- One of two low rods that keep a sliding cutter head upright; it is taken out by hand whenever the cutter is changed.
- Datum: the rod's mid-length. The posts' inner faces are 89 mm to either side.
- Each end snaps into a nylon seat with a 5 mm bore and a 4.8 mm mouth. The bore runs 10 mm into the post and is closed at its end.
- A PTFE sleeve, 168 mm long and 0.25 mm thick once shrunk on, covers the middle. The cutter holder slides along it, and the finished track must be 6 mm across.
- Side load: 20 N in steady use anywhere along the track, where bending shows in the cut; 88 N at mid-length if a hand knocks the head.
- Dry room, occasional isopropanol.
- 200 a year.

A 6 mm track with 0.25 mm of sleeve leaves a 5.5 mm core, so stiffness has to come from the material: steel, not aluminium. At 20 N in the middle of 178 mm the rod bows about 0.25 mm. That is the cost of this diameter.

For the knock, 88 x 178 / 4 = 3,920 N mm over a section modulus of 16.3 mm³ gives 240 MPa. C45 carries that without a permanent bend.

I cut it from bright bar, which is already round and straight, and turn only the ends to 5 mm over 10.5 mm to suit the seats. Overall length is 197.5 mm against 198 mm between the seats' closed ends, so the rod drops in without jamming and can shift by only 0.5 mm. The end edges have 0.3 mm chamfers, and the steel is blackened against rust.

The model, in build123d:

```python
"""Guide rod, lying along z. z = 0 is one end; the datum, mid-length, is at z = 98.75."""

from build123d import *

BAR_D = 5.5
GUIDE_L = 197.5
GUIDE_END_D = 5
GUIDE_END_L = 10.5
EDGE = 0.3
UP = (Align.CENTER, Align.CENTER, Align.MIN)


def pin(d, length, edge=EDGE):
    with BuildPart() as piece:
        Cylinder(d / 2, length, align=UP)
        chamfer(piece.edges().filter_by(GeomType.CIRCLE), edge)
    return piece.part


length = GUIDE_L
end_d = GUIDE_END_D
end_l = GUIDE_END_L

with BuildPart() as rod:
    add(pin(end_d, length))
    with Locations((0, 0, length / 2)):
        Cylinder(BAR_D / 2, length - 2 * end_l)

result = rod.part
```
